Design the inboard half of a track robot's free-running wheel. Positions are along the axle from the track's middle plane, outboard positive.

- Axle: a fixed M4 bolt, plain from +10.8 to -19.2 and threaded further inboard. A thrust washer's face lies at -22.
- Outboard half, already designed: it runs on the same bolt. It has a socket 8.15 mm across from +4.6 to +8, and two bosses 13 mm either side of the axis. Their faces lie at +10.5, with 1.8 mm pilot holes 6.8 mm deep.
- Track: its knuckles wrap the wheel at a 24.3 mm radius. Guide horns 1.8 mm thick, centred at -5, reach in to a 19.4 mm radius and must find their way past this half's edge.
- Load: up to 5 N of weight and 8 N of track pull, at 215 rpm, indoors, without grease.
- 4,000 a year.

Thin walls, a long bore and 4,000 pieces a year make this a moulding. ABS is tough enough for these loads.

The rim has a 24.2 mm radius, just inside the knuckles, and runs from -17 to -6.5. That leaves 0.6 mm to the guide horns, and a 1.3 mm chamfer on the edge leads them in. Rim and web are about 1.8 mm thick.

A central stem, 8 mm across at its ends, runs from -21.7, 0.3 mm short of the washer, out into the other half's socket, which centres the two. The bore bears on the bolt only along a 4.3 mm land from -15 to -9, on plain shank under the rim. Inboard of it the bore opens to 4.8 mm, clear of the thread.

Two tubes reach to the other half's bosses. Each has a deep well from the inboard side that leaves a 1.8 mm floor under the screw's head, so short tapping screws join the halves. Drafted walls let the long stem and tubes leave the mould.

The part in CadQuery (millimetres):

```python
"""Inner idler. The wheel bears on its bolt's plain shank in two places: here on the land under the rim, and in the outer disc."""

from math import radians, tan
import cadquery as cq

WHEEL_WALL, ROOT_R = 1.8, 0.45
DRAFT, BORE_DRAFT = 1, 0.6
IDLER_R = 24.2
INNER_DISC = (-17, -6.5)
STEM_R, STEM_END, SOCKET_U, HEAD_SEAT = 4, -21.7, (4.6, 8), 10.5
AXLE_BORE = 4.3
AXLE_LAND = (-15, -9)
AXLE_RELIEF = 4.8
GUIDE_CHAMFER = 1.3  # on the edges that the guide horns run in between
IDLER_SCREW_R, IDLER_TUBE, IDLER_WELL = 13, 7.4, 4.6  # two screws in tubes of the inner disc hold the halves together
FREE_HORN = 2.4
GAP = 0.3  # from the stem's tip to the floor of the other half's socket


def lean(height, draft=DRAFT):
    """What a drafted wall gives away over its height."""
    return height * tan(radians(draft))


IDLER_SCREWS = [(0, s * IDLER_SCREW_R) for s in (-1, 1)]

back, front = INNER_DISC
web, edge, tip = back + WHEEL_WALL, lean(front - back) / 1.5, SOCKET_U[1] - GAP
tube, well = HEAD_SEAT - web, HEAD_SEAT - WHEEL_WALL - back

# Half section of the wheel, with its inside corners rounded
back_root = (STEM_R + lean(back - STEM_END), back)
rim_root = (IDLER_R - WHEEL_WALL - edge, web)
stem_root = (STEM_R + lean(SOCKET_U[0] - web), web)
points = [
    (AXLE_RELIEF / 2 + lean(AXLE_LAND[0] - STEM_END, BORE_DRAFT), STEM_END),
    (STEM_R, STEM_END),
    back_root,
    (IDLER_R - edge, back),
    (IDLER_R, front - GUIDE_CHAMFER),
    (IDLER_R - GUIDE_CHAMFER, front),
    (IDLER_R - WHEEL_WALL, front),
    rim_root,
    stem_root,
    (STEM_R, SOCKET_U[0]),
    (STEM_R, tip - 0.5),
    (STEM_R - 0.3, tip),
    (AXLE_BORE / 2 + lean(tip - AXLE_LAND[1], BORE_DRAFT), tip),
    (AXLE_BORE / 2, AXLE_LAND[1]),
    (AXLE_BORE / 2, AXLE_LAND[0]),
    (AXLE_RELIEF / 2, AXLE_LAND[0] - 0.5),
]
inside_corners = (
    cq.selectors.NearestToPointSelector((*back_root, 0))
    + cq.selectors.NearestToPointSelector((*rim_root, 0))
    + cq.selectors.NearestToPointSelector((*stem_root, 0))
)
section = cq.Sketch().polygon(points + points[:1]).vertices(inside_corners).fillet(ROOT_R).reset()

disc = cq.Workplane("XZ").placeSketch(section).revolve(360, (0, 0, 0), (0, 1, 0))

tubes = (
    cq.Workplane("XY", origin=(0, 0, web))
    .pushPoints(IDLER_SCREWS)
    .circle(IDLER_TUBE / 2 + lean(tube, BORE_DRAFT))
    .extrude(tube, taper=BORE_DRAFT)
)
screw_holes = (
    cq.Workplane("XY", origin=(0, 0, web))
    .pushPoints(IDLER_SCREWS)
    .circle(FREE_HORN / 2)
    .extrude(tube)
)
wells = (
    cq.Workplane("XY", origin=(0, 0, back))
    .pushPoints(IDLER_SCREWS)
    .circle(IDLER_WELL / 2 + lean(well, BORE_DRAFT))
    .extrude(well, taper=BORE_DRAFT)
)

result = disc.union(tubes).cut(screw_holes).cut(wells)
```
